This part carries both drive units and the rear caster of a warehouse robot, and the chassis rests on its pivot. 10,000 a year.

Origin: floor, lift axis; x forward, z up; mm.
- Pivot: x −160, z 110, 20 mm screw, two 26 mm flanged bushes, outboard of lugs ending at y ±64. Swing 3° nose down, 2° up.
- Gearboxes: base 124 × 76 at x 0, y ±191, z 50. Four M8 at ±52 × ±26, dowels at x ±52.
- Caster: M16 stem at x −358, seat at z 105.

Keep clear of:
- motors, 100 across, behind the gearboxes at z 100
- a central pedestal, radius 126
- a ring above z 128, within radius 149
- batteries beyond y ±82, x −208 to −333, and their strap feet beyond y ±54, x −255 to −286
- a switch bracket within y ±22, x −185 to −218
- the chassis floor, top at z 36. The feet hang in its windows, x ±71, y ±129.5 to ±250. Stops on it meet the flat underside at x −95, y ±119 (nose down) and at x −237, y 0 (nose up).

Lowest point: z 25. Standing, the pivot bears 4.7 kN, one wheel 2.1 kN.

The shape has to dodge a pedestal, a ring and two batteries, and still join three seats. A casting does that in one piece. At this volume a permanent mould pays, so it is A356, gravity die cast with 2° of draft.

Two arms pass the pedestal on either side and meet behind it in a tail over the caster. Near the pivot each arm is about 28 mm wide and 85 mm deep. One wheel bends it there with 2.1 kN × 0.16 m = 336 N m, and twists it as well.

The gearboxes sit low, so a foot hangs under each arm, down to z 25. The load turns a corner there, and an R 8 fillet eases it. A haunch carries each arm past the foot's rear end.

All gearbox pads face up and are milled with the pivot's cheeks in one set-up. The bush bores are then reamed in line.

The model, in FreeCAD:

```python
"""Rocker."""

import math
import FreeCAD as App
import Part
from FreeCAD import Vector

BODY_R = 448
HALF_W = 308
BOTTOM_Z = 25
CAST_DRAFT = 2
PAD_D = 18
DRIVE_PAD_Z = 50
GEARBOX = (124, 100, 76)
FOOT_HOLES = (52, 26)
GEARBOX_Y = 191
PIVOT_X = -160
PIVOT_Z = 110
LUG_Y = 64
BUSH_D = 26
BUSH_FLANGE = (32, 3)
BUSH_PLAY = 0.2
PIN_GRIP = 190
CASTER_X = 358
CASTER_H = 105
CASTER_SEAT_R = 36
STEM_HOLE_D = 16.5
ROCKER_Z, ROCKER_TOP_Z, ROCKER_CORNER_R, CHEEK_Y, CHEEK = 44, 129, 6, LUG_Y + BUSH_PLAY + BUSH_FLANGE[1], (46, 20)  # the milled cheeks: length and the cutter's size
ROCKER_FOOT, ROCKER_FOOT_Y, ROCKER_FOOT_Z, ROCKER_WINDOW, ROCKER_WINDOW_X = (130, 95), 184, 47, (66, 36), -283
FOOT_CORNER_R, FOOT_FILLET = 14, 8  # each foot is filleted into the underside of its arm
HAUNCH, HAUNCH_Z = [(-30, 135), (-30, 151), (-78, 151), (-100, 135)], 64  # under the motor, it widens each arm past the foot's rear end
ROCKER_PLAN = [(-226, 30), (-190, 53), (-188, 62.5), (-133, 62.5), (-70, 112.5), (-38, 127), (-5, 132.5), (64, 132.5), (64, 151), (-48, 151), (-59, 141), (-100, 141), (-142, 96.5), (-188, 96.5), (-206, 77),
               (-250, 47), (-CASTER_X - 24, CASTER_SEAT_R), (-CASTER_X - CASTER_SEAT_R, 18)]  # of the left half, at the underside
ROCKER_BACK = [(70, 60), (-55, 118), (-126, 118), (-140, ROCKER_TOP_Z)]  # x, z: it stays under the outer ring
ROCKER_RAMP_X = (-262, CASTER_SEAT_R - CASTER_X)  # the tail's underside rises over the caster's swivel
DOWEL_FIT_D = 5.98
PITCH = {3: 0.5, 4: 0.7, 5: 0.8, 6: 1, 8: 1.25, 16: 2}


def tan(angle):
    return math.tan(math.radians(angle))


def turned(*outline):
    """A body of revolution about z from its (r, z) outline."""
    points = [Vector(r, 0, z) for r, z in outline]
    return Part.Face(Part.makePolygon(points + points[:1])).revolve(Vector(0, 0, 0), Vector(0, 0, 1), 360)


def blind(d, depth, point=140):
    """A drilled hole from z = 0 down, with the drill's point."""
    return turned((0, 0), (d / 2, 0), (d / 2, -depth), (0, -depth - d / 2 / tan(point / 2)))


def tapped(d, depth):
    """A blind tapped hole from z = 0 down; the drill goes two pitches deeper than the thread."""
    core, end = (d - PITCH[d]) / 2, depth + 2 * PITCH[d]
    return turned((0, 0), (d / 2, 0), (d / 2, -depth), (core, -depth), (core, -end), (0, -end - core / tan(70)))


def rounded(points, radius):
    """The corners of a counterclockwise outline: centre x, y, radius (negative in a hollow corner), first normal's angle and turn."""
    corners = []
    for i, (x, y) in enumerate(points):
        x0, y0 = points[i - 1]
        x1, y1 = points[(i + 1) % len(points)]
        start = math.atan2(y - y0, x - x0) - math.pi / 2
        end = math.atan2(y1 - y, x1 - x) - math.pi / 2
        turn = (end - start + math.pi) % (2 * math.pi) - math.pi
        r = math.copysign(radius, turn)
        reach, middle = r / math.cos(turn / 2), start + turn / 2
        corners.append((x - reach * math.cos(middle), y - reach * math.sin(middle), r, start, turn))
    return corners


def tapered(corners, z, height, draft):
    """A solid from z up, or down if height is negative, that narrows away from z."""
    rings = []
    for level, inset in ((z, 0), (z + height, abs(height) * tan(draft))):
        ring = []
        for x, y, r, start, turn in corners:
            if r:
                reach, angles = r - inset, (start, start + turn / 2, start + turn)
            else:
                reach, angles = -inset / math.cos(turn / 2), (start + turn / 2,)
            ring.append([Vector(x + reach * math.cos(a), y + reach * math.sin(a), level) for a in angles])
        rings.append(ring)

    faces = []
    # the two ends
    for ring in rings:
        edges = []
        for i, arc in enumerate(ring):
            edges.append(Part.makeLine(ring[i - 1][-1], arc[0]))
            if len(arc) == 3:
                edges.append(Part.Arc(*arc).toShape())
        faces.append(Part.Face(Part.Wire(edges)))
    # flat walls and conical corners
    near, far = rings
    for i, (x, y, r, start, turn) in enumerate(corners):
        a, b, c, d = near[i - 1][-1], near[i][0], far[i][0], far[i - 1][-1]
        faces.append(Part.Face(Part.makePolygon([a, b, c, d, a])))
        if r:
            faces.append(Part.makeLine(b, c).revolve(Vector(x, y, 0), Vector(0, 0, 1), math.degrees(turn)))
    return Part.makeSolid(Part.makeShell(faces))


def drafted(length, width, height, draft, corner=None):
    """A boss or rib that stands on z = 0, where it is length x width, and narrows upward."""
    if corner:
        x, y = length / 2, width / 2
        corners = rounded([(-x, -y), (x, -y), (x, y), (-x, y)], corner)
    else:
        r, half = min(length, width) / 2, abs(length - width) / 2
        if length > width:
            corners = [(half, 0, r, -math.pi / 2, math.pi), (-half, 0, r, math.pi / 2, math.pi)]
        else:
            corners = [(0, half, r, 0, math.pi), (0, -half, r, math.pi, math.pi)]
    return tapered(corners, 0, height, draft)


WHEEL_BOLTS = [(x * FOOT_HOLES[0], side * GEARBOX_Y + y * FOOT_HOLES[1]) for side in (1, -1) for x in (1, -1) for y in (1, -1)]
WHEEL_DOWELS = [(x * FOOT_HOLES[0], side * GEARBOX_Y) for side in (1, -1) for x in (1, -1)]
GEARBOX_THREAD, DOWEL_DEPTH = 17, 9
ROCKER_PARTING = [(HALF_W, ROCKER_Z), (ROCKER_RAMP_X[0], ROCKER_Z), (ROCKER_RAMP_X[1], CASTER_H), (-2 * BODY_R, CASTER_H)]  # x, z: the dies part on the underside


def prism(*outline):
    """Along y and wider than the robot, from its (x, z) outline."""
    points = [Vector(x, -2 * HALF_W, z) for x, z in outline]
    return Part.Face(Part.makePolygon(points + points[:1])).extrude(Vector(0, 4 * HALF_W, 0))


def rocker_foot(underside):
    """The left foot, with a fillet where it stands out of the arm's underside."""
    at = Vector(0, ROCKER_FOOT_Y, ROCKER_Z)
    sole = drafted(*ROCKER_FOOT, BOTTOM_Z - ROCKER_Z, CAST_DRAFT, FOOT_CORNER_R).translated(at)
    length, width = [size + 4 * FOOT_FILLET for size in ROCKER_FOOT]
    plate = Part.makeBox(length, width, 1, at - Vector(length / 2, width / 2, 0))
    foot = sole.fuse(plate)
    # the sole's outline on the plate; the plate's own edges are longer
    edges = [e for e in foot.Edges if abs(e.CenterOfMass.z - ROCKER_Z) < 0.01 and e.Length < ROCKER_FOOT[0] - FOOT_CORNER_R]
    foot = foot.makeFillet(FOOT_FILLET, edges).common(underside)
    top = drafted(*ROCKER_FOOT, ROCKER_FOOT_Z - ROCKER_Z, CAST_DRAFT, FOOT_CORNER_R).translated(at)
    return foot.multiFuse([sole, top]).removeSplitter()


def rocker_casting():
    """In its place in the robot: a foot under each gearbox, two arms that pass the pedestal to the pivot, and a tail to the rear caster."""
    height = ROCKER_TOP_Z - ROCKER_Z
    side_view = prism(*ROCKER_PARTING, (ROCKER_PARTING[-1][0], ROCKER_TOP_Z), *ROCKER_BACK[::-1])
    plan = rounded([(x, -y) for x, y in ROCKER_PLAN[::-1]] + ROCKER_PLAN, ROCKER_CORNER_R)
    casting = tapered(plan, ROCKER_Z, height + 1, CAST_DRAFT).common(side_view)

    corners = rounded(HAUNCH, 0)
    haunch = tapered(corners, ROCKER_Z, HAUNCH_Z - ROCKER_Z, CAST_DRAFT)
    casting = casting.multiFuse([haunch, haunch.mirror(Vector(0, 0, 0), Vector(0, 1, 0))]).removeSplitter()

    underside = tapered(plan, ROCKER_Z, -FOOT_FILLET, CAST_DRAFT).fuse(tapered(corners, ROCKER_Z, -FOOT_FILLET, CAST_DRAFT)).removeSplitter()
    foot = rocker_foot(underside)
    casting = casting.multiFuse([foot, foot.mirror(Vector(0, 0, 0), Vector(0, 1, 0))]).removeSplitter()

    window = drafted(*ROCKER_WINDOW, height, -CAST_DRAFT, 2 * ROCKER_CORNER_R)
    casting = casting.cut(window.translated(Vector(ROCKER_WINDOW_X, 0, ROCKER_Z)))

    pad = drafted(PAD_D, GEARBOX[2], DRIVE_PAD_Z - ROCKER_Z, CAST_DRAFT)
    return casting.multiFuse([pad.translated(Vector(x, y, ROCKER_Z)) for x, y in WHEEL_DOWELS]).removeSplitter()


rocker = rocker_casting()

cheek = drafted(CHEEK[0] + CHEEK[1], CHEEK[1], ROCKER_TOP_Z, 0)
for side in (1, -1):
    rocker = rocker.cut(cheek.translated(Vector(PIVOT_X, side * (CHEEK_Y - CHEEK[1] / 2), 0)))

rocker = rocker.cut(Part.makeCylinder(BUSH_D / 2, PIN_GRIP, Vector(PIVOT_X, -PIN_GRIP / 2, PIVOT_Z), Vector(0, 1, 0)))
rocker = rocker.cut(Part.makeCylinder(STEM_HOLE_D / 2, ROCKER_TOP_Z - CASTER_H, Vector(-CASTER_X, 0, CASTER_H)))

thread = tapped(8, GEARBOX_THREAD)
for x, y in WHEEL_BOLTS:
    rocker = rocker.cut(thread.translated(Vector(x, y, DRIVE_PAD_Z)))
dowel = blind(DOWEL_FIT_D, DOWEL_DEPTH)
for x, y in WHEEL_DOWELS:
    rocker = rocker.cut(dowel.translated(Vector(x, y, DRIVE_PAD_Z)))

result = rocker.removeSplitter()
Part.show(result)
```
